Needed at 30,000 a year, the pressing arm of a toggle clamp swings on a 6.9 mm bush between cheeks 5.6 mm apart. From that pivot, with the arm level, a second 6.9 mm bush 23.5 mm ahead and 2 mm up joins a link, also 5.6 mm inside, whose stop edge lands 12.5 mm up and 31 to 38 mm ahead. An M8 screw, movable from 60.5 to 85.5 mm ahead, pushes up with 2,000 N at its farthest place; it runs in a nut with flats 15.2 mm apart and a lower edge rounded to 3.5 mm, which the arm must keep from turning, and is locked from below by a thin nut, 13 mm across flats, seated 11.8 mm under the pivot.

At the link's bush the arm carries 2,000 N × 62 mm = 124 N m. Two 2.5 mm walls, 20.5 mm deep there, see 370 MPa across the hole, too much for S355. I stamp the arm from annealed C45 and harden and temper it after forming.

In front it is a channel 15.6 mm wide inside, which guides the nut's flats. Between 44 and 31.5 mm from the pivot the walls step in to a double tail of 5.15 mm, which fits both 5.6 mm gaps. This step is the most stressed place and needs a pull test.

The folds have a 3.75 mm inside radius, which leaves only 8.1 mm of flat floor. The 8.4 mm slot is therefore milled after folding. Facing the underside by 0.2 mm widens its flat to about 11 mm, so the lock nut seats on both sides of the slot. Each fold runs out into a round relief before the step.

CAD program (build123d, mm):

```python
"""Arm."""

from build123d import *

T = 2.5
FOLD_R, JOGGLE_R = 2, 5                       # inside radii
TAIL_GAP = 0.15
CHANNEL_GAP = 15.6
ARM_PIVOT = (32, 44.5)
KNEE = (8.5, 46.5)                            # link to arm: 4.8 degrees past dead centre, about 2.5 under full load
PIVOT_HOLE = 7
ARM_TIP, ARM_FLOOR_END, ARM_TAPER_END, ARM_END = -94, -53, -49, 7.5
ARM_UNDER, ARM_NECK_UNDER, ARM_TAIL_UNDER, ARM_TIP_TOP, ARM_TOP = -12, -6, -8, -3.8, 12.5
ARM_FOLD_R, SEAT_CUT = 3.75, 0.2              # tempering steel takes a wider fold, faced below for the lock nut
RUN_OUT = 3                                   # each fold slopes from the floor's end up to a round relief in its wall
ARM_JOGGLE = (-44, -31.5)
ARM_SLOT_W, SPINDLE_X, REACH = 8.4, -85.5, 25
ARM_KNEE = (KNEE[0] - ARM_PIVOT[0], KNEE[1] - ARM_PIVOT[1])
ARM_FLAT, ARM_WALL, ARM_FOLD_END = CHANNEL_GAP - 2 * ARM_FOLD_R, ARM_UNDER + ARM_FOLD_R + T, ARM_FLOOR_END + RUN_OUT
ARM_SIDE = [(ARM_TIP, ARM_WALL, 0), (ARM_TIP, ARM_TIP_TOP, 2), (ARM_TAPER_END, ARM_TOP, 4), (ARM_END, ARM_TOP, 10),
            (ARM_END, ARM_TAIL_UNDER, 7), (ARM_JOGGLE[1] - 1, ARM_TAIL_UNDER, 10), (ARM_JOGGLE[0] + 1, ARM_NECK_UNDER, 20),
            (ARM_FOLD_END + 0.6, ARM_WALL + 1.3, 1.5), (ARM_FOLD_END, ARM_WALL, 0)]


def outline(corners):
    """A face through corners (u, v, radius)."""
    with BuildSketch() as sketch:
        with BuildLine():
            FilletPolyline([c[:2] for c in corners], radius=[c[2] for c in corners], close=True)
        make_face()
    return sketch.sketch


def joggle(start, bends, end, gap_before, gap_after):
    """Section of a wall that steps from one gap to another, as (along, across)."""
    before, after = (gap_before + T) / 2, (gap_after + T) / 2
    with BuildSketch() as section:
        with BuildLine():
            FilletPolyline((start, before), (bends[0], before), (bends[1], after), (end, after), radius=JOGGLE_R + T / 2)
        trace(line_width=T)
    return section.sketch


def fold(gap, length, plane, radius=FOLD_R):
    """A web with both its bends: the outside lies on the plane, from its origin along its x."""
    with BuildPart() as web:
        with BuildSketch(Plane(plane.origin, plane.y_dir, plane.x_dir)):
            with Locations((0, gap + T)):
                RectangleRounded(gap + 2 * T, 2 * (gap + T), radius + T)
                RectangleRounded(gap, 2 * gap, radius, mode=Mode.SUBTRACT)
        extrude(amount=length)
        split(bisect_by=plane.offset(radius + T), keep=Keep.BOTTOM)
    return web.part


bend = (ARM_FLAT / 2, ARM_WALL)
with BuildSketch(Plane.YZ.offset(ARM_FLOOR_END)) as run_out, Locations(bend):
    Rectangle(CHANNEL_GAP, 2 * CHANNEL_GAP, align=(Align.MAX, Align.CENTER))
with BuildPart() as floor:
    add(fold(CHANNEL_GAP, ARM_FOLD_END + 1 - ARM_TIP, Plane((ARM_TIP, 0, ARM_UNDER), (1, 0, 0), (0, 0, 1)), ARM_FOLD_R))
    split(bisect_by=Plane.XZ, keep=Keep.BOTTOM)
    add(Solid.extrude_linear_with_rotation(run_out.sketch.face(), (ARM_FLOOR_END, *bend), (1.5 * RUN_OUT, 0, 0), 1.5 * 90), mode=Mode.SUBTRACT)
    extrude(run_out.sketch, amount=2 * RUN_OUT, mode=Mode.SUBTRACT)
with BuildPart() as arm:
    with BuildSketch():
        add(joggle(ARM_TIP - 1, ARM_JOGGLE, ARM_END + 1, CHANNEL_GAP, TAIL_GAP))
    extrude(amount=2 * ARM_TOP, both=True)
    with BuildSketch(Plane.XZ):
        add(outline(ARM_SIDE))
        with Locations((0, 0), ARM_KNEE):
            Circle(PIVOT_HOLE / 2, mode=Mode.SUBTRACT)
    extrude(amount=CHANNEL_GAP, both=True, mode=Mode.INTERSECT)
    add(floor.part)
    mirror(about=Plane.XZ)
    with BuildSketch(Plane.XY.offset(ARM_UNDER)), Locations((SPINDLE_X + REACH / 2, 0)):
        SlotCenterToCenter(REACH, ARM_SLOT_W)
    extrude(amount=2 * T, mode=Mode.SUBTRACT)
    split(bisect_by=Plane.XY.offset(ARM_UNDER + SEAT_CUT))

result = arm.part
```
